A speed controller hangs under a level carbon tube on each arm of a drone, from two clamps. Design the lower half of the clamp, which lies between tube and controller.

Measure from the tube's axis; the tube is 27.6 mm in diameter. The upper half comes down to 0.5 mm above the axis. It has ears 6 mm thick, 58 mm wide overall, and two M5 x 16 screws, 23 mm to either side. The controller's top has M5 threads, 15 mm deep, 35 mm to either side, for M5 x 30 screws with 8.5 mm heads. Between its cooling slots there is a land 24 mm long for each clamp. Keep the tube off the controller.

The controller weighs 1.1 kg and sees 2 g and constant vibration. It is rained on. 360 a year.

The weight is slight: 1.1 × 19.6 / 2 = 11 N a clamp. So 6061 is enough, and the screws set the shape. A plain block is milled to its outline, then drilled and tapped in a jig. Last it is anodised, because bare aluminium corrodes where it touches wet carbon.

It is 82 mm wide and 14 mm long, which fits on the land between the slots. Its top face lies 0.5 mm below the axis, leaving a 1 mm gap to the upper half, so the screws grip the tube. Its foot is 18 mm below the axis, which leaves 4.2 mm of metal between tube and controller.

The clamp's M5 threads, 46 mm apart, engage for 9 mm. The controller's screws pass through 5.5 mm holes, 70 mm apart. Their heads clear the upper half's ears by 1.7 mm, so the controller comes off while the clamp stays shut. An M5 x 30 passes 17.5 mm of block and enters the controller by 12.5 mm. All four screws go in with thread-locker, so that the vibration does not loosen them.

The part in CadQuery (millimetres):

```python
"""Spoke cradle. The tube's axis is the z axis; y points down, toward the controller."""

import cadquery as cq

TUBE_D = 27.6
ESC_PITCH = 70
SPOKE_CLAMP = dict(bore=TUBE_D, pitch=46, foot=82, length=14, base=18, hole=5.5)
STRAP_GAP = 1

clamp = SPOKE_CLAMP

half = (
    cq.Workplane("XY", origin=(0, STRAP_GAP / 2, 0))
    .box(clamp["foot"], clamp["base"] - STRAP_GAP / 2, clamp["length"], centered=(True, False, True))
    .edges("|Z")
    .chamfer(0.8)
    .faces(">Z")
    .workplane(origin=(0, 0, 0))
    .hole(clamp["bore"])
)

for size, pitch in [(5, clamp["pitch"]), (clamp["hole"], ESC_PITCH)]:
    half = half.faces(">Y").workplane(origin=(0, 0, 0)).rarray(pitch, 1, 2, 1).hole(size)

result = half
```
